Cut panels slide off a router's cutting board, over a gap, on to an unloading table. The gap needs a bridge.

Datum: the new cutting board's top and its end edge.

- The unloading table begins 500 mm beyond the edge, 1 mm below the datum. Its near edge has a 6 mm bevel, and it is let down on its feet as the cutting board is skimmed.
- Two frame tubes run lengthwise under the gap's sides to 440 mm. Their outer faces are 1420 mm apart; their tops lie 48 mm down, and they are 100 mm deep. A cross tube between them has its top at 48 mm too.
- A moving gantry passes 60 mm outside the tubes.
- The cutting board is skimmed by up to 8 mm in its life, and the bridge must follow it down.
- Load: a 39 kg sheet, 2745 mm long, sliding across. No edge may catch it.
- 150 a year.

Everything rests on the two outer tubes, so the bridge spans 1420 mm. Flat 3 mm steel would sag about 37 mm under its own weight and the 7 kg of sheet above it. With a 30 mm flange bent down along both long edges, the sag is about 1 mm. Those bends also round the edges that the panels meet.

The plate is 490 mm wide, which leaves 5 mm to each neighbour. At the ends, 80 mm flanges reach down outside the tubes and overlap them by about 33 mm. Each has two upright slots for M5 screws, 320 mm apart, with 8 mm of travel, so the bridge goes down as the board is skimmed. At its lowest, the long flanges still clear the tubes by 9 mm.

The end flanges stand 1423 mm apart inside, 3 mm more than the tubes measure outside. At a bare 1420 mm, four coats of paint of about 0.08 mm would already make it 0.3 mm too tight, and a welded frame can be a millimetre or two out. Shims at the screws, between flange and tube, fill the play.

It is one laser-cut S235 blank with four bends, powder-coated.

The part in build123d (millimetres):

```python
"""Outfeed bridge, drawn upside down: its top lies on z = 0 and the flanges rise from it. X runs along the span.

The origin is the middle of the top, 250 mm beyond the cutting board's end edge and 1 mm below the new board's top.
"""

from build123d import *

GUARD = 3
BEND_R = {2: 2, 3: 3, 5: 5, 6: 8}  # inside radius by thickness
CLEARANCE = {3: 3.2, 4: 4.5, 5: 5.5, 6: 6.6, 8: 9, 10: 11, 12: 13.5}
BED_X = 710
BRIDGE_PLAY = 1.5  # between each end flange and its tube, for paint and the welded frame's tolerance; shims at the screws fill it
SKIM = 8  # so much can be skimmed off the cutting board, and the bridge follows it down on its slots
BRIDGE = (490, 80, 30)
BRIDGE_SCREWS = (160, 66)
X, Y, Z = Vector(1, 0, 0), Vector(0, 1, 0), Vector(0, 0, 1)
BOTH = (-1, 1)
CUT = Mode.SUBTRACT
STANDING = (Align.CENTER, Align.CENTER, Align.MIN)


def folded(path, t, plane=Plane.XY):
    """The section of sheet bent along a path; the metal lies to the path's left."""
    points = [Vector(p) for p in path]
    ways = [(b - a).normalized() for a, b in zip(points, points[1:])]
    lefts = [Z.cross(w) for w in ways]
    other = [p + (a + b) * (t / (1 + a.dot(b))) for p, a, b in zip(points, lefts[:1] + lefts, lefts + lefts[-1:])]
    with BuildSketch(plane) as sketch:
        with BuildLine():
            Polyline(*points, *other[::-1], close=True)
        make_face()
        for k, (a, b) in enumerate(zip(ways, ways[1:]), 1):
            outer, inner = (points[k], other[k]) if a.cross(b).Z > 0 else (other[k], points[k])
            fillet(sketch.vertices().sort_by_distance(outer)[0], BEND_R[t] + t)
            fillet(sketch.vertices().sort_by_distance(inner)[0], BEND_R[t])
    return sketch.sketch


def pan(w, l, t, x=0, y=0):
    """Sheet w x l outside, lying on z = 0, with flanges x high at both ends of X and y high at both ends of Y."""
    bend = BEND_R[t] + t
    flat_w, flat_l = w - 2 * bend * bool(x), l - 2 * bend * bool(y)
    Box(flat_w, flat_l, t, align=STANDING)
    for out, size, span, high in ((X, w, flat_l, x), (-X, w, flat_l, x), (Y, l, flat_w, y), (-Y, l, flat_w, y)):
        if high:
            plane = Plane((0, 0, 0), x_dir=out, z_dir=out.cross(Z))
            extrude(folded([(size / 2 - 2 * bend, 0), (size / 2, 0), (size / 2, high)], t, plane), span / 2, both=True)


def setting_slots(plane, centres, d, travel, depth):
    """Slots for screws of size d, along the plane's X, cut both ways from it."""
    with BuildSketch(plane) as slots:
        with Locations(*centres):
            SlotCenterToCenter(travel, CLEARANCE[d])
    extrude(slots.sketch, depth, both=True, mode=CUT)


with BuildPart() as piece:
    pan(2 * (BED_X + BRIDGE_PLAY + GUARD), BRIDGE[0], GUARD, *BRIDGE[1:])
    setting_slots(Plane.ZY, [(BRIDGE_SCREWS[1] - SKIM / 2, s * BRIDGE_SCREWS[0]) for s in BOTH], 5, SKIM, BED_X + BRIDGE_PLAY + GUARD)

result = piece.part
```
